Fitters reach the hose couplers inside a vehicle's side pod through an opening 112 x 302 mm in its top. Design the lid. It closes on a flat steel seat, 160 x 350 mm outside with corners rounded 16, through a rubber gasket of the same outline squeezed to 1.7 mm. From the opening's middle, the seat has M6 threads 8 mm deep at 68 mm to each side, and at 0 and 160 mm to each end. The lid sheds rain and splashes of up to 0.05 bar and must bear 75 kg of gear laid on it. It stays outdoors and comes off for servicing. 120 a year.

The gear decides the thickness. With 736 N in the middle of the 112 mm span, and a strip of equal width carrying it, 4 mm plate sees 69 MPa. Water at 0.05 bar adds only 3 MPa. Mild steel S235 is enough, and the lid needs no ribs or bent edges that would hold water or catch hoses.

It is a flat laser-cut blank, brushed on both faces and then painted all over. The program draws its edges square; the brushing breaks them 0.3 mm, so that they don't cut a fitter's hands and the paint holds on them. The outline follows the seat, 160 x 350 with 16 mm corners, so the gasket is covered and no edge stands out.

Six holes of 6.6 mm clear the M6 screws. A 12 mm screw passes 4 mm of lid and 1.7 mm of gasket and keeps 6.3 mm of thread, without reaching the bottom of the seat.

The part in FreeCAD (millimetres):

```python
"""Hatch."""

import FreeCAD as App
import Part
from FreeCAD import Vector

HATCH_W = 160
HATCH_L = 350
HATCH_T = 4
HATCH_SCREWS = [(x, y) for x in (-68, 68) for y in (-160, 0, 160)]
CLEAR = {3: 3.4, 4: 4.5, 5: 5.5, 6: 6.6, 8: 9, 10: 11, 12: 13.5}


def holes(points, d, height):
    """Round holes through a plate of the given height."""
    return [Part.makeCylinder(d / 2, height, Vector(x, y, 0)) for x, y in points]


def rounded_plate(width, length, height, radius):
    """A plate with rounded upright corners, centred on the origin."""
    box = Part.makeBox(width, length, height, Vector(-width / 2, -length / 2, 0))
    corners = [
        e for e in box.Edges
        if abs(e.Vertexes[0].Z - e.Vertexes[-1].Z) > height / 2
    ]
    return box.makeFillet(radius, corners)


hatch = rounded_plate(HATCH_W, HATCH_L, HATCH_T, 16)
hatch = hatch.cut(holes(HATCH_SCREWS, CLEAR[6], HATCH_T))

result = hatch
Part.show(result)
```
